- The female contact of a 100 A plug: holds a crown spring that grips a 6 mm pin, and passes the current to a terminal. Fault: 2 kA for one second.
- Datum: the sleeve's mouth.
- Crown spring: 7 mm across and 11.8 long. It goes in through the mouth and must not come out with the pin.
- Pin: its capped tip reaches 12 mm deep.
- Terminal: a flat face at 14 mm, 3.25 mm thick, with a reamed 5 mm hole and a flat behind for a head. The joint is permanent and must carry the full current.
- Outside: nylon, with grooves down to 5.33 mm from the axis and at least 0.8 mm to be left over live metal.
- No section under 16 mm². Yearly need 50,000.

All its surfaces are round about one axis, so it is turned from copper ETP and silver plated. The nylon outside allows 9 mm.

The chamber is 7 mm across and 12 long, which gives the spring 0.2 mm of end play. In front of it a rim 0.5 mm long narrows to 6.5 mm, so the spring's ends are caught behind it. A lead-in of 6.7 mm helps the spring through. The wall round the chamber is 25 mm².

Behind, a 5.04 mm spigot is pressed through the terminal's hole with 0.04 mm of interference and riveted to a head 7 mm across and 1.5 high. The shoulder is clamped on the terminal and adds about 40 mm² of contact beside the spigot's 50.

The bore ends in a 140 degree drill point, close to the spigot. That flat angle leaves 17 mm² at the root.

The part in build123d (millimetres):

```python
"""Contact sleeve."""

from math import radians, tan
from build123d import *

TONGUE_X = 9
EYE_T = 3.25
SPIGOT_D, INTERFERENCE, RIVET_D, RIVET_H = 5, 0.04, 7, 1.5
SLEEVE_D, SLEEVE_X, SLEEVE_RIM = 9, -5, 0.5
ENTRY_D, ENTRY_L, ENTRY_SINK, ENTRY_POINT = 6.5, 12.5, 6.7, 140
ENTRY_END = ENTRY_L + ENTRY_D / 2 / tan(radians(ENTRY_POINT / 2))
CROWN_D = 7
CROWN_L = 11.8
END_PLAY = 0.2

length, spigot = TONGUE_X - SLEEVE_X, (SPIGOT_D + INTERFERENCE) / 2
head, end = length + EYE_T, length + EYE_T + RIVET_H
with BuildPart() as sleeve:
    with BuildSketch():
        Polygon((0, ENTRY_SINK / 2), ((ENTRY_SINK - ENTRY_D) / 2 / tan(radians(30)), ENTRY_D / 2), (ENTRY_L, ENTRY_D / 2),
                (ENTRY_END, 0), (end, 0), (end, spigot), (end - 0.5, RIVET_D / 2), (head, RIVET_D / 2), (head, spigot),
                (length, spigot), (length, SLEEVE_D / 2), (0, SLEEVE_D / 2), align=None)
        with Locations((SLEEVE_RIM, 0)):  # chamber for the crown spring
            Rectangle(CROWN_L + END_PLAY, CROWN_D / 2, align=Align.MIN, mode=Mode.SUBTRACT)
    revolve(axis=Axis.X)

result = sleeve.part
```
